Every connection of this hot-cell synthesizer passes its rear panel, which also carries the controller. Datum: floor, middle of the machine; x right seen from the front, z up.

- Opening in the shell: x ±91, z 7 to 241, corner radius 5.
- Frame threads: M4 at (±66, 60), (±45, 44.5); M3 at (-56, 233), (48, 233).
- Air block, M3: (-68, 80), (-83.5, 92).
- Controller, M3: x -81, -17, 47 by z 138, 222, standing 7 off the panel.
- Five M16 sockets: x 72, z 94 to 210, 29 apart.
- Hose fittings and a vent button, hexagon 8: (-28, 71), (18, 71), (-79, 80), (-73, 95).

The shell reaches 15 behind the frame's rear face, and fittings stand 14.5 behind that face. Up to 127 W turn to heat inside. It comes off with all it carries. 80 a year.

This is a flat plate full of holes, so laser-cut 5052-H32 sheet suits it. At 3 thick, its outer face lies 12 inside the shell's rear edge, which guards sockets and fittings.

The outline is 181 x 233 with corners of 5, so a seam of 0.5 runs all round. Sockets get holes of 16.2. The fittings get 10.5, which passes their hexagon of 9.2 over the corners, so they seal on the blocks behind.

Six holes of 4.2 take clinched standoffs for the controller, so its screw heads don't show outside. For air there are 39 slots of 3 x 20 in three rows: low, middle and high. The frame's deck, at z 37 to 52, reaches the panel and parts the machine, so air rises only from the middle row to the high one; the low row lets out the oven's cooling air. The slots carry little heat: a row has 755 mm², and with 88 of height between the two rows and 30 K inside over outside, 0.13 L/s pass, which take under 5 W. The rest leaves through the outer walls, whose 0.2 m² shed about 2 W per kelvin. If all 127 W lasted, they would warm by some 60 K. The oven's heater draws 80 of these in full only while it heats up; the other 47 make some 24 K, and holding the oven hot adds to that. So measure the controller's temperature in a long run with a hot oven. With leads and air tubes unplugged, six screws into the frame free the panel with air block, sockets and controller still on it.

The model, in FreeCAD:

```python
"""Rear panel. Lies flat, outside down; origin under the middle of the machine, on the floor's level"""

import FreeCAD as App
import Part
from FreeCAD import Vector

WIDTH = 190
HEIGHT = 245
FOOT_H = 3
WALL, BEND_R = 4, 5
INNER_X, FLOOR_Z, ROOF_Z = WIDTH / 2 - WALL, FOOT_H + WALL, HEIGHT - WALL
GAP = 0.5  # seam between the shell and the panels
PANEL_X = INNER_X - GAP
REAR_T = 3
STAYS = [(-56, 233), (48, 233)]
REAR_SCREWS = [(66, 60), (45, 44.5)]  # x, z: into a guide, into the deck
GALLERY_Z = 71
REGULATOR_X = -28
RELIEF_X = 18
AIR_X = -79
SUPPLY_PORTS = 6  # port spacing of the valve on top of the air block; it sets the vent button off from the air inlet
HELD_X = AIR_X + SUPPLY_PORTS
SUPPLY_Z = 80
HELD_Z = 95
AIR_SCREWS = [(-68, SUPPLY_Z), (-83.5, 92)]
SOCKET_X, SOCKET_Z = 72, {"power": 94, "detector B": 123, "detector A": 152, "signal": 181, "ethernet": 210}
CONTROLLER_AT = (-17, 180)
CONTROLLER_HOLES = [(x, y) for x in (-64, 0, 64) for y in (-42, 42)]
VENT_SLOTS = [(x, z) for x in range(-42, 43, 7) for z in (22, 112, 200)]
VENT_SLOT, CLINCH_HOLE = (3, 20), 4.2
CONTROLLER_POSTS = [(CONTROLLER_AT[0] + x, CONTROLLER_AT[1] + z) for x, z in CONTROLLER_HOLES]
CLEAR = {2: 2.4, 3: 3.4, 4: 4.5}
REAR_HOLES = {CLEAR[3]: STAYS + AIR_SCREWS, CLINCH_HOLE: CONTROLLER_POSTS, CLEAR[4]: [(s * x, z) for x, z in REAR_SCREWS for s in (-1, 1)],
              10.5: [(REGULATOR_X, GALLERY_Z), (RELIEF_X, GALLERY_Z), (AIR_X, SUPPLY_Z), (HELD_X, HELD_Z)], 16.2: [(SOCKET_X, z) for z in SOCKET_Z.values()]}


def upright_slot(x, y, width, length, z, height):
    """A round-ended slot along y, centred on x, y, as a solid from z up."""
    r = width / 2
    h = length / 2 - r
    a, b = Vector(x + r, y - h, z), Vector(x + r, y + h, z)
    c, d = Vector(x - r, y + h, z), Vector(x - r, y - h, z)
    wire = Part.Wire([
        Part.LineSegment(a, b).toShape(),
        Part.Arc(b, Vector(x, y + h + r, z), c).toShape(),
        Part.LineSegment(c, d).toShape(),
        Part.Arc(d, Vector(x, y - h - r, z), a).toShape(),
    ])
    return Part.Face(wire).extrude(Vector(0, 0, height))


panel = Part.makeBox(2 * PANEL_X, ROOF_Z - FLOOR_Z - 2 * GAP, REAR_T, Vector(-PANEL_X, FLOOR_Z + GAP, 0))
panel = panel.makeFillet(BEND_R, [e for e in panel.Edges if e.BoundBox.ZLength > REAR_T / 2])

cutters = []
for d, places in REAR_HOLES.items():
    for x, y in places:
        cutters.append(Part.makeCylinder(d / 2, REAR_T + 2, Vector(x, y, -1)))
for x, y in VENT_SLOTS:
    cutters.append(upright_slot(x, y, VENT_SLOT[0], VENT_SLOT[1], -1, REAR_T + 2))

result = panel.cut(cutters)
Part.show(result)
```
